- Sits at each end of a permanent-magnet rotor and takes the putty that balances it.
- Shaft seat: 15.97 mm diameter. The ring is bonded flat against the rotor's end face.
- Rotor: 30 mm across; the magnets lie between radius 12.55 and 15 mm, with alternating poles. The ring must not bridge their flux.
- Axial room: 1.5 mm at the front end, between rotor and shaft collar.
- Stationary parts begin at radius 15.4 mm.
- Speed: up to 6000 rpm, either way.
- Putty: about 2 g/cm³. It must be possible to add it at any side of the rotor, and it may not stand proud of the ring.
- Quantity: 100,000 a year.

A steel ring would short the magnets' flux at their ends, so this one is brass. It is flat, and two press stations make it: one pierces the holes, the next blanks the bore and outside.

- The thickness is 1.5 mm, all the room there is at the collar.
- The outside is 29 mm, inside the rotor's own 30 mm, so the ring never sets the running gap. It still overlaps the magnets' ends. The 16.2 mm bore slips over the shaft seat.
- Ten holes of 3.2 mm on a 22.6 mm circle give a place for putty every 36°. One full hole holds 12 mm³, or 24 mg, which corrects 24 mg × 11.3 mm = 0.27 g mm.
- The hole circle leaves 1.6 mm of metal both inside and outside the holes, slightly more than the sheet's thickness, so the strips do not tear in piercing.

The model, in build123d:

```python
"""Balance ring."""

from build123d import *

BALANCE_D, BALANCE_BORE, BALANCE_T, BALANCE_HOLE, BALANCE_CIRCLE, BALANCE_HOLES = 29, 16.2, 1.5, 3.2, 22.6, 10

with BuildPart() as ring:
    with BuildSketch():
        Circle(BALANCE_D / 2)
        Circle(BALANCE_BORE / 2, mode=Mode.SUBTRACT)
        with PolarLocations(BALANCE_CIRCLE / 2, BALANCE_HOLES):
            Circle(BALANCE_HOLE / 2, mode=Mode.SUBTRACT)  # for balancing putty
    extrude(amount=BALANCE_T)

result = ring.part
```
